- One of two braces in the corner between a camera gimbal's horizontal arm and the neck plate hanging from it. Datum: the inside corner; x forward under the arm, y down the neck.
- Arm: 8 mm thick; M3 x 16 screws come down through it at x = 14 and 48.
- Neck: 4 mm thick; M3 x 10 screws come through it at y = 12 and 85.
- Obstacles: screw heads under the arm beyond x = 62, a motor against the neck below y = 95. Leads pass beside the brace, so keep it under 8 mm thick. The lead of the motor above the arm crosses one of the pair at about x = 28, y = 17, and needs an opening there.
- The pair shares 2.8 N m in a hard landing. More important, the corner must not let the camera sway: aim for a lowest frequency above 30 Hz.
- 240 a year.

Stiffness is the task; the load is small. Half of 2.8 N m over top screws 34 mm apart is only 41 N a screw, and over the back ones, 73 mm apart, 19 N. So the brace reaches nearly as far as its neighbours allow, 60 mm along the arm and 93 mm down the neck.

It is milled from 6 mm 6061-T6 plate. Both seating edges are cut in one pass, because their right angle sets the neck square to the arm. The screws enter these edges, with 1.5 mm of metal either side of an M3 thread.

A sloping outer edge closes the triangle. The window inside lets the motor's lead through. It leaves 7 mm behind each seating edge, and its cut-off corner and short ends leave solid metal round all four threads. These are 9 mm deep at the top and 7 mm at the back, 1 mm more than the screws reach. Window corners have a 3.2 mm radius for the cutter. The 30 Hz still has to be measured.

The model, in CadQuery:

```python
"""Neck gusset. From the corner between pan arm and neck: x runs forward under the arm, y down the neck."""

import cadquery as cq

M3 = 3
M3_CORE = 2.5
CUTTER_R = 3.2
GUSSET = (60, 93)
GUSSET_T = 6
GUSSET_TIP = 9
GUSSET_RAIL = 7
GUSSET_TOP, GUSSET_BACK, GUSSET_THREADS = (14, 48), (12, 85), (9, 7)  # their screws from the corner, and the threads' depths


def outline(points, radius=0):
    """A polygon with rounded corners, as a plate. A third number is that corner's own radius."""
    plate = cq.Workplane("XY").polyline([point[:2] for point in points]).close().extrude(GUSSET_T)
    for x, y, r in [(*point, radius)[:3] for point in points]:
        if r:
            plate = plate.edges(cq.selectors.NearestToPointSelector((x, y, GUSSET_T / 2))).fillet(r)
    return plate


def threads(plane, depth, at):
    """Blind M3 threads into the edge, whose drill goes on for 1.5."""
    mouths = cq.Workplane(plane, origin=(0, 0, GUSSET_T / 2)).pushPoints(at)
    thread = mouths.circle(M3 / 2).extrude(-depth)
    drill = mouths.circle(M3_CORE / 2).extrude(-(depth + 1.5))
    return thread.union(drill)


(long, deep), rail = GUSSET, GUSSET_RAIL
rim = outline([(0, 0, 0), (long, 0, 1), (long, GUSSET_TIP), (GUSSET_TIP, deep), (0, deep, 1)], 3)
window = outline([(rail, 23), (23, rail), (43, rail), (43, 23), (rail, 82)], CUTTER_R)
gusset = (
    rim.cut(window)
    .cut(threads("XZ", GUSSET_THREADS[0], [(ahead, 0) for ahead in GUSSET_TOP]))
    .cut(threads("ZY", GUSSET_THREADS[1], [(0, below) for below in GUSSET_BACK]))
)

result = gusset
```
